Design the swinging jaw of a pair of locking pliers, which grips flat and round work and also cuts soft wire against a flat anvil on the opposite jaw. From its pivot as datum, with y through the tips and x toward the opposite jaw, the anvil lies on x = 0 from y = 15 to 27; the jaw turns on a 6.85 mm pivot at the datum between walls 6.6 mm apart, is driven by a second 6.85 mm pivot at (−33.8, 9.2) between the walls of a handle that are also 6.6 mm apart, and is pulled open through up to 46 degrees by a spring of 0.8 mm wire hooked at (−21.9, 2.6) with 22 N. At the proof load the tips carry 11,120 N at y = 54.6, the driving pivot 19.4 kN and the main pivot 24 kN; 200,000 a year, for damp and dirty work.

With 24 kN on the pivot and a cutting edge on the same piece, the jaw wants a tough steel that hardens right through. I choose 42CrMo4, drop forged, hardened to about 50 HRC and nickel plated.

The cheeks are milled to 6.2 mm, which leaves 0.2 mm a side in both handles. The pivot holes are 7 mm, for 0.15 mm of play. Bearing pressure at the main pivot is 24,100 / (6.2 × 6.85) = 567 MPa.

The pad is 11 mm thick, with nine coarse teeth on an arc and three fine grooves near the tip. The blade sits close to the pivot, where force is greatest, and is bevelled 45 degrees from each face. The forging is thinned behind it, so the ground bevels stay narrow. The tip face stands back from x = 0, so that the blade meets its anvil first.

The spring's eye is 3.5 mm, countersunk on both faces so that no sharp edge nicks the wire.

The model, in FreeCAD:

```python
"""Moving jaw."""

from math import atan2, cos, degrees, radians, sin, tan
import FreeCAD as App
import Part
from FreeCAD import Vector

JAW_PIVOT = (-10, 147)
HANDLE_PIVOT = (-45, 149)
SPRING_EYE = (-32, 145)
JAW_RIVET = (6.85, 7, 8.2, 2.2)
JAW_LEAN, JAW_L = 12, 61.5
PAD_T = 11
MOVING_JAW_T = 8
CHEEK_T = 6.2
DRAFT, FORGED_R, PAD_BLEND = 7, 1, 0.8
PAD = [(0.5, 27.2, 2), (12.3, 28.8, 8), (11.8, 48, 30), (5, JAW_L, 4), (-2.5, JAW_L, 2), (-2.5, 53, 2), (4.5, 40, 18)]
LOBES = [(-46, 5, 6.8), (-13, -3.8, 20), (3.5, -6.7, 5.8), (7.2, 1.4, 5.8), (-5.5, 14.5, 3)]
MOVING_JAW = [*LOBES, (1.5, 19, 2), (1.5, 28, 2), (-5, 31, 2), (-3.5, 61.5, 1.7), (-13.3, 53.8, 30), (-22, 42, 40), (-26.5, 28.5, 25)]
CHEEK_STEP = [(-36, 22.5, 0), (-30, 20.7, 9), (-23.5, 11.8, 8), (-14.5, 12.6, 10), (-6.5, 19.5, 9), (4, 21, 0)]
EYE_D, EYE_SINK = 3.5, 5
BITE_AT, BITE_R, TOOTH_H, TOOTH_ANGLE, GULLETS, ROOT_R = (-19, 40.3), 25, 1.5, 6.1, 10, 0.5
FINE_Y, FINE_PITCH, FINE_H, FINE_GULLETS = 54.6, 1.4, 0.6, 3
BLADE_FROM, BLADE_TO, BLADE_WEB, RELIEF_W, BEVEL_W = 15, 27.2, 3, 7, 1.8  # wire cutter, bevelled 45 degrees from each face
TIP_GAP = 0.25  # the blade meets its anvil first, by what the pivot's play gives away under load
UP = Vector(0, 0, 1)
JAW_AT = App.Placement(Vector(*JAW_PIVOT), App.Rotation(UP, JAW_LEAN))


def within(place, *points):
    """Points of the linkage in the coordinates of the piece at that place."""
    return [place.inverse().multVec(Vector(*point)) for point in points]


def outline(corners):
    """The edges of a closed outline through corners (x, y, radius)."""
    turns = []
    for i, (x, y, r) in enumerate(corners):
        corner = Vector(x, y, 0)
        if not r:
            turns.append([corner])
            continue
        back = (Vector(*corners[i - 1][:2]) - corner).normalize()
        ahead = (Vector(*corners[(i + 1) % len(corners)][:2]) - corner).normalize()
        half_angle = back.getAngle(ahead) / 2
        reach = r / tan(half_angle)
        middle = corner + (back + ahead).normalize() * (r / sin(half_angle) - r)
        turns.append([corner + back * reach, middle, corner + ahead * reach])
    edges = []
    for i, turn in enumerate(turns):
        edges.append(Part.LineSegment(turns[i - 1][-1], turn[0]).toShape())
        if len(turn) == 3:
            edges.append(Part.Arc(*turn).toShape())
    return edges


def forged(corners, thickness):
    """A drafted slab with round edges, from the parting plane up.

    The corners run counterclockwise and are all rounded.
    """
    height = thickness / 2
    sides = []
    for edge in outline(corners):
        first, last = edge.ParameterRange
        start = edge.valueAt(first)
        inward = UP.cross(edge.tangentAt(first))
        slant = Part.LineSegment(start, start + (UP + inward * tan(radians(DRAFT))) * height).toShape()
        if isinstance(edge.Curve, Part.Circle):
            sides.append(slant.revolve(edge.Curve.Center, edge.Curve.Axis, degrees(last - first)))
        else:
            sides.append(slant.extrude(edge.valueAt(last) - start))
    ends = []
    for z in (0, height):
        rim = [edge for side in sides for edge in side.Edges if abs(edge.CenterOfMass.z - z) < 1e-3]
        ends.append(Part.Face(Part.Wire(Part.sortEdges(rim)[0])))
    slab = Part.makeSolid(Part.Shell(sides + ends))
    return slab.makeFillet(FORGED_R, [edge for edge in slab.Edges if edge.CenterOfMass.z > height - 1e-3])


def jaw_half(corners, thickness, side):
    """The body of a jaw with its raised pad, from the parting plane up."""
    body = forged(corners, thickness)
    pad = forged([(side * x, y, r) for x, y, r in PAD[::side]], PAD_T)
    skins = [body.Shells[0], pad.Shells[0]]

    def on_seam(edge):
        """Whether the edge runs where the skins of body and pad meet."""
        middle = Part.Vertex(edge.discretize(3)[1])
        return all(skin.distToShape(middle)[0] < 1e-3 for skin in skins)

    half = body.fuse(pad).removeSplitter()
    return half.makeFillet(PAD_BLEND, [edge for edge in half.Edges if on_seam(edge)])


def moving_jaw_forging():
    slope = degrees(atan2(MOVING_JAW_T / 2 - BEVEL_W, RELIEF_W - BEVEL_W))
    length, height = BLADE_TO - BLADE_FROM, PAD_T / 2
    flare = height * tan(radians(2 * DRAFT))
    section = [Vector(0, 0, 0), Vector(0, length, 0), Vector(0, length + flare, height), Vector(0, -flare, height), Vector(0, 0, 0)]
    relief = Part.Face(Part.makePolygon(section)).extrude(Vector(2 * RELIEF_W, 0, 0))  # thins the jaw behind the blade
    relief.Placement = App.Placement(Vector(-RELIEF_W, BLADE_FROM, MOVING_JAW_T / 2), App.Rotation(Vector(0, 1, 0), slope))
    below = Part.makeBox(2 * JAW_L, 2 * JAW_L, PAD_T, Vector(-JAW_L, -JAW_L, BLADE_WEB / 2 - PAD_T))
    half = jaw_half(MOVING_JAW, MOVING_JAW_T, -1).cut(relief.cut(below))
    return half.fuse(half.mirror(Vector(0, 0, 0), UP)).removeSplitter()


def mouth(side):
    """The free space before the jaw on that side: the cutter's flat, coarse teeth on an arc, fine teeth and the flat tip."""
    cutter = [(-2 * BEVEL_W, BLADE_FROM, 0), (0, BLADE_FROM, 0), (0, BLADE_TO - 0.4, 0), (BEVEL_W + 0.2, BLADE_TO - 0.1, 0)]
    coarse = []
    for i in range(2 * GULLETS - 1):
        r, angle = BITE_R - TOOTH_H * (i % 2), radians((i + 1 - GULLETS) * TOOTH_ANGLE / 2)
        coarse.append((BITE_AT[0] + r * cos(angle), BITE_AT[1] + r * sin(angle), 0 if i % 2 else ROOT_R))
    tip = TIP_GAP / 2
    fine = [(tip if k else tip + FINE_H, FINE_Y + i * FINE_PITCH + k * FINE_H, 0) for i in range(FINE_GULLETS) for k in (-1, 0, 1)]
    corners = [*cutter, *coarse, (tip, FINE_Y - FINE_PITCH, 0), *fine, (tip, JAW_L + 1, 0), (-2 * BEVEL_W, JAW_L + 1, 0)]
    face = Part.Face(Part.Wire(outline([(side * x, y, r) for x, y, r in corners])))
    return face.translated(Vector(0, 0, -PAD_T)).extrude(Vector(0, 0, 2 * PAD_T))


def cheeks(step, thickness):
    """What is taken off both faces of a jaw below that step, so that it fits its trough."""
    corners = [*step, (JAW_L, step[-1][1], 0), (JAW_L, -JAW_L, 0), (-JAW_L, -JAW_L, 0), (-JAW_L, step[0][1], 0)]
    face = Part.Face(Part.Wire(outline(corners))).translated(Vector(0, 0, thickness / 2))
    cheek = face.extrude(Vector(0, 0, PAD_T / 2))
    return [cheek, cheek.mirror(Vector(0, 0, 0), UP)]


# bevels of the blade
bevel = Part.Face(
    Part.makePolygon(
        [
            Vector(0, BLADE_FROM, 0),
            Vector(0, BLADE_FROM, PAD_T / 2),
            Vector(-PAD_T / 2, BLADE_FROM, PAD_T / 2),
            Vector(0, BLADE_FROM, 0),
        ]
    )
).extrude(Vector(0, BLADE_TO - BLADE_FROM, 0))

jaw = moving_jaw_forging()
for cheek in cheeks(CHEEK_STEP, CHEEK_T):
    jaw = jaw.cut(cheek)
jaw = jaw.cut(mouth(-1)).cut(bevel).cut(bevel.mirror(Vector(0, 0, 0), UP))
for pivot in within(JAW_AT, JAW_PIVOT, HANDLE_PIVOT):
    jaw = jaw.cut(Part.makeCylinder(JAW_RIVET[1] / 2, 2 * PAD_T, pivot - UP * PAD_T))

eye = within(JAW_AT, SPRING_EYE)[0]
jaw = jaw.cut(Part.makeCylinder(EYE_D / 2, 2 * PAD_T, eye - UP * PAD_T))
for side in (1, -1):
    jaw = jaw.cut(Part.makeCone(EYE_SINK / 2, 0, EYE_SINK / 2, eye + UP * (side * CHEEK_T / 2), UP * -side))

result = jaw.removeSplitter()
Part.show(result)
```
